A 7 kg battery slides into a robot's tunnel from behind, and once it is in, its rear end must be held down and its way out barred. Heights count from the tunnel's ceiling, a 3 mm plate: the battery's top is 23 mm below it. A foam pad, 48 mm across the tunnel, 22 long and 6 thick, sits between and should be squeezed to 4.5 mm. Two M5 x 12 screws come down through the ceiling on the centreline, 2.5 and 20.5 mm ahead of the battery's rear face. A removable stop plate, 3 mm thick, must seat 4.5 mm behind that face; its two M4 x 10 screws are 30 mm apart, 12 mm below the ceiling, and are driven from the rear. Either direction may see the battery's weight, 70 N. We build 200 robots a year.

The height follows from the stack: 23 − 4.5 = 18.5 mm from ceiling to foam. A solid block fills that gap and offers threads on two faces, which thin sheet could do only with added nuts.

It is sawn from 6061 flat bar, faced to 18.5 mm and tapped in a jig. It measures 50 mm across the tunnel and 32 along it, so it covers the 48 x 22 mm pad and its rear face forms the stop plate's seat.

The two M5 threads enter from the top, 18 mm apart, and the two M4 from the rear. All are 11 mm deep, which takes the 9 mm and 7 mm of screw that come through. The M5 holes are drilled 14 mm deep and leave 4.5 mm of metal below. They lie on the centreline and the M4 holes 15 mm to each side, so none meet. The lower edges across the tunnel are bevelled 2 mm.

The part in FreeCAD (millimetres):

```python
"""Battery keeper. Hangs from the tunnel's ceiling, keeps the battery's rear end down and takes the stop plate's screws.

Origin: the middle of its top face, at the ceiling and 11.5 ahead of the battery's rear face; +y is to the rear.
CEILING, TRAY_TOP and STOP_SCREW_Z are heights above the ground that the robot stands on.
"""

import FreeCAD as App
import Part
from FreeCAD import Vector

CLEARANCE = 28
PLATE_T = 4
FLOOR = CLEARANCE + PLATE_T
WALL_H = 142
WALL_T = 3
CEILING = FLOOR + WALL_H
BATTERY = (148, 320, 110)
TRAY_T = 5
TRAY_TOP = FLOOR + WALL_T + TRAY_T
PAD_T = 6
SQUEEZED = 0.75
MAT_T = 1
CLAMP_W = 50
CLAMP_PITCH = 30
CLAMP_H = MAT_T + BATTERY[2] + SQUEEZED * PAD_T
KEEPER_L, KEEPER_H, KEEPER_BEVEL, KEEPER_PITCH, KEEPER_THREAD = 32, CEILING - TRAY_TOP - CLAMP_H, 2, 18, 11
STOP_SCREW_Z = 162
PITCH = {3: 0.5, 4: 0.7, 5: 0.8, 6: 1, 8: 1.25}


def grid(pitch, at=(0, 0)):
    """The corners of a hole pattern; two places if one pitch is 0."""
    return sorted({(at[0] + a * pitch[0] / 2, at[1] + b * pitch[1] / 2) for a in (-1, 1) for b in (-1, 1)})


def holes(points, d, direction, depth):
    """Round holes from points of a face, depth along direction."""
    return [Part.makeCylinder(d / 2, depth, p, direction) for p in points]


def blind_threads(points, d, direction, depth):
    """Tapped holes, drilled 3 deeper."""
    return holes(points, d, direction, depth) + holes(points, d - PITCH[d], direction, depth + 3)


y, z = KEEPER_L / 2, -KEEPER_H
profile = Part.makePolygon([
    Vector(-CLAMP_W / 2, -y, 0),
    Vector(-CLAMP_W / 2, -y, z + KEEPER_BEVEL),
    Vector(-CLAMP_W / 2, -y + KEEPER_BEVEL, z),
    Vector(-CLAMP_W / 2, y - KEEPER_BEVEL, z),
    Vector(-CLAMP_W / 2, y, z + KEEPER_BEVEL),
    Vector(-CLAMP_W / 2, y, 0),
    Vector(-CLAMP_W / 2, -y, 0),
])
keeper = Part.Face(profile).extrude(Vector(CLAMP_W, 0, 0))

top = [Vector(px, py, 0) for px, py in grid((0, KEEPER_PITCH))]
rear = [Vector(px, KEEPER_L / 2, pz) for px, pz in grid((CLAMP_PITCH, 0), (0, STOP_SCREW_Z - CEILING))]
for d, points, direction in ((5, top, Vector(0, 0, -1)), (4, rear, Vector(0, -1, 0))):
    for hole in blind_threads(points, d, direction, KEEPER_THREAD):
        keeper = keeper.cut(hole)

result = keeper.removeSplitter()
Part.show(result)
```
